This cap closes one end of a sealed glass capacitor, carries 15 A rms of radio-frequency current and bears 1 bar from outside. Measured from its outer end face, a clamping collar of 51 mm bore grips it from 3.5 to 23 mm, and its open end is sealed into a borosilicate ring at 58 mm diameter, 47 mm along. A bronze guide's 33.94 mm boss is brazed through the centre of the end and passes 3 N m to the collar. A housing presses on the end face with up to 130 N, and a 43 mm bellows moves inside. The glass expands 3.3 ppm/K and is annealed at 560 °C; the finished body is baked at 350 °C. Make 500 a year.

Radio-frequency current and a vacuum-tight braze point to oxygen-free copper, but copper shrinks five times as much as this glass. Over 58 mm, cooling from 560 °C, the difference is 0.43 mm. The rim therefore has to yield: it is 0.05 mm thick at its edge and thickens to about 0.5 mm, 10 mm back.

The cap is spun from 1.5 mm sheet, since it is a deep round cup with a flared mouth. The sheet is that thick because sealing leaves the copper soft, and the cap must still keep the electrodes true through a knock. Spinning isn't accurate enough for the fits, so 0.3 mm or more of stock is left where needed. The collar's seat is turned to 50.92 mm, and the rim is bored and turned from both sides.

The centre hole is 34 mm, which leaves 0.06 mm for braze. The 48.6 mm inside clears the bellows by 2.8 mm all round. The outside is silvered.

The model, in OpenSCAD:

```openscad
// Drive cap. Z = 0 is the inside of the closed end, so the outer end face lies at Z = -1.5; the open end points to +Z.

$fn = 192;
eps = 0.01;

CAP_T = 1.5;  // soft after sealing, so thick enough to keep the electrodes true through a knock
CAP_SKIM = 0.3;  // turned off every spun face that fits or seals
COLLAR_PLAY = 0.08;  // has room for the silver
DRIVE_CAP_D = 51;
DRIVE_RIM_D = 58;
DRIVE_CAP_L = 45.5;
DRIVE_SEAT = [DRIVE_CAP_D - COLLAR_PLAY, 30];
DRIVE_CAP_R = DRIVE_CAP_D / 2 + CAP_SKIM - CAP_T;
BOSS_HOLE = 34;
DRIVE_FLARE = [31, 39.5];
CAP_CORNER = 3;
FLARE_BLEND = 12;
RIM_BLEND = 4;
DRIVE_RIM_R = DRIVE_RIM_D / 2 - CAP_SKIM;
DRIVE_CAP = [[0, 0], [DRIVE_CAP_R, 0], [DRIVE_CAP_R, DRIVE_FLARE[0]],
             [DRIVE_RIM_R, DRIVE_FLARE[1]], [DRIVE_RIM_R, DRIVE_CAP_L]];
DRIVE_BLENDS = [CAP_CORNER, FLARE_BLEND, RIM_BLEND];
FEATHER = 0.05;  // the rim is so thin that it yields to the cooling glass
FEATHER_ANGLE = 3;
FEATHER_L = 10;
DRIVE_RUNOUT = [DRIVE_SEAT[0] / 2, 29.5];

function unit(v) = v / norm(v);

// Arc of radius r that rounds the corner p between a and b.
function blend(a, p, b, r) =
    let (u = unit(a - p), v = unit(b - p),
         half = acos(u * v) / 2,
         centre = p + unit(u + v) * r / sin(half),
         start = p + u * r / tan(half) - centre,
         from = atan2(start[1], start[0]),
         sweep = sign(cross(p - a, b - p)) * (180 - 2 * half),
         n = ceil(abs(sweep) / 360 * $fn))
    [for (i = [0 : n]) let (t = from + sweep * i / n) centre + r * [cos(t), sin(t)]];

function rounded(points, radii) = [
    points[0],
    for (i = [1 : len(points) - 2])
        each blend(points[i - 1], points[i], points[i + 1], radii[i - 1]),
    points[len(points) - 1]
];

// Wall of a cap's thinned rim, so far back from its tip.
function feather(back) = FEATHER + back * tan(FEATHER_ANGLE);

// Sheet of one thickness that lies on the outside of a mandrel's profile.
module spun(points, radii, wall) {
    tip = points[len(points) - 1];
    mandrel = concat(rounded(points, radii), [[0, tip[1]]]);
    intersection() {
        difference() {
            offset(r = wall) polygon(mandrel);
            polygon(mandrel);
        }
        translate([0, -wall]) square([tip[0] + wall, tip[1] + wall]);
    }
}

// The spun cup with its rim thinned from both sides.
// The thin wall runs on past the glass and down the flare.
module cap(points, radii, runout) {
    n = len(points);
    foot = points[n - 3];
    knee = points[n - 2][1];
    top = points[n - 1][1];
    r = points[n - 2][0] + CAP_SKIM;
    thin = top - FEATHER_L;
    flare = r - (r - foot[0]) * (knee - thin) / (knee - foot[1]);

    difference() {
        spun(points, radii, CAP_T);
        // bored face
        polygon([[r, top + eps], [r, knee], foot, [-eps, foot[1]], [-eps, top + eps]]);
        // turned face
        polygon([
            [r + feather(0), top + eps],
            [r + feather(0), top],
            [r + feather(top - knee), knee],
            [flare + feather(top - thin), thin],
            runout,
            [r + CAP_T, runout[1]],
            [r + CAP_T, top + eps]
        ]);
    }
}

// What the lathe takes off a collar's seat.
module skim(d, height) {
    translate([d / 2, -CAP_T]) square([CAP_T, height + CAP_T]);
}

rotate_extrude(convexity = 6)
    difference() {
        cap(DRIVE_CAP, DRIVE_BLENDS, DRIVE_RUNOUT);
        skim(DRIVE_SEAT[0], DRIVE_SEAT[1]);
        translate([-eps, -CAP_T - eps]) square([BOSS_HOLE / 2 + eps, DRIVE_CAP_L + CAP_T + 2 * eps]);
    }
```
